A servo motor's rotor core is 85 mm long and built from sheets. I need the sheet.

It is pressed onto a shaft seat 32.05 mm across. Ten magnets sit round it in each row: arcs 28.8 degrees wide, from 31 to 34 mm radius, on a glue line of 0.05 mm. A band round the outside holds them against centrifugal force, but they must be placed evenly while they are glued. The core is made of five equal packs, each pressed on 2.4 degrees further round than the last, so the press needs something to turn them by.

The magnetic flux in the core is steady. Peak torque is 36 Nm, top speed 6,000 rpm, and the rotor should have as little inertia as the flux allows. At 5,000 motors a year, tell me how many sheets that makes.

Steady flux causes hardly any loss, so the sheet need not be thin. I take 0.5 mm M400-50A: 170 sheets a motor, 34 in each pack, 850,000 a year. That calls for a progressive die.

The rim is 61.9 mm across, which leaves the glue line under the magnets. Ten nibs, 0.8 mm high and 7 degrees wide, fill the 7.2 degree gaps between magnets and place them to 0.1 degree on each side. They stay well below the magnets' outer face, so they never touch the band.

Ten 7 mm holes lie under the middle of the magnets, where the flux divides and the ring carries least of it. About 4 mm of steel remains on each side of a hole. They take roughly 1.4 kg cm² off the inertia, and the press's pilots turn the packs by them.

The bore is 32 mm, for 0.05 mm of interference on the shaft.

CAD program (CadQuery, mm):

```python
"""Rotor lamination. Nibs place the magnets; the holes lower the inertia and take the press's pilots."""

import math
import cadquery as cq

CORE_SEAT_R = 16
POLES, CORE_R, CORE_HOLE_D, CORE_HOLE_R = 10, 30.95, 7, 23.5
CORE_SHEET = 0.5  # its flux is steady, so it may be thicker than the stator's
MAGNET_COVER = 0.8
NIB_H, NIB_PLAY = 0.8, 0.1  # the nibs between the magnets; degrees at each side


def polar(radius, angle):
    return radius * math.cos(math.radians(angle)), radius * math.sin(math.radians(angle))


CORE_HOLES = [polar(CORE_HOLE_R, 360 * k / POLES) for k in range(POLES)]

nib = 180 * (1 - MAGNET_COVER) / POLES - NIB_PLAY
nib_body = (
    cq.Workplane("XY")
    .polyline([polar(CORE_R - 1, -nib), polar(CORE_R + NIB_H, -nib), polar(CORE_R + NIB_H, nib), polar(CORE_R - 1, nib)])
    .close()
    .extrude(CORE_SHEET)
    .edges("|Z and >X")
    .fillet(0.3)
)

sheet = (
    cq.Workplane("XY")
    .circle(CORE_R)
    .circle(CORE_SEAT_R)
    .pushPoints(CORE_HOLES)
    .circle(CORE_HOLE_D / 2)
    .extrude(CORE_SHEET)
)
for k in range(POLES):
    sheet = sheet.union(nib_body.rotate((0, 0, 0), (0, 0, 1), (360 * k + 180) / POLES))

result = sheet
```
